A safety thermostat and a wall probe must feel the hottest part of an incubator's chamber, which is the wall right under its heater band. Each has a bulb that a technician can replace from behind, after the insulation is closed. This part holds one bulb.

- Bulb 6 mm across and 100 mm long, on a 4 mm stem.
- The bulb's tip lies 190 mm in front of the heater band's rear edge.
- It lies lengthwise on the chamber's outer corner, radius 81 mm, of 1 mm stainless steel.
- The heater band is 1.5 mm thick and is wrapped over it.
- The bulb comes in through a 10 mm hole in the rear panel, whose front face is 99 mm behind the band's rear edge, and then through a 25 mm hole in the rear insulation.
- Up to 190 °C, with repeated heating and cooling.
- Two per incubator, 3,000 a year.

A plain tube does the whole job. I take 304 stock of 8 mm with a 0.8 mm wall, which leaves a 6.4 mm bore: 0.2 mm round the bulb, enough to slide it in blind and little enough for heat to cross. The same steel as the chamber welds to it and grows with it.

The 297 mm length comes from the positions of the bulb and the rear panel. The tube starts 97 mm behind the band's rear edge, so the bulb is guided from 2 mm in front of the panel's hole, and it ends 10 mm beyond the tip. The whole bulb therefore lies under the heater.

Blind replacement needs the 97 mm behind the band. If the tube started level with the band's rear edge, its mouth would be 99 mm in front of the rear panel, and nothing would guide the bulb between them. The tip could miss the bore and slide along the outside of the band, where the safety thermostat doesn't feel the wall. The 2 mm that remain are too narrow for a 6 mm bulb to slip past the tube's end. The tube runs through the insulation's 25 mm hole with 8.5 mm to spare all round.

A thicker tube would lift the band further off the wall. Both ends stay open and nothing is machined, so sawing to length is the only forming step.

The part in FreeCAD (millimetres):

```python
"""Pocket. Welded along the heated wall; takes the bulb of the limiter or the wall probe"""

import FreeCAD as App
import Part
from FreeCAD import Vector

POCKET_D = 8
POCKET_WALL = 0.8
POCKET_L = 297
POCKET_TAIL = 97  # behind the heater band's rear edge, which is z = 0; guides the bulb from the rear panel


def rod(d, start, end):
    return Part.makeCylinder(d / 2, abs(end - start), Vector(0, 0, min(start, end)))


outside = POCKET_D
inside = POCKET_D - 2 * POCKET_WALL
start = -POCKET_TAIL
end = POCKET_L - POCKET_TAIL

result = rod(outside, start, end).cut(rod(inside, start, end))
Part.show(result)
```
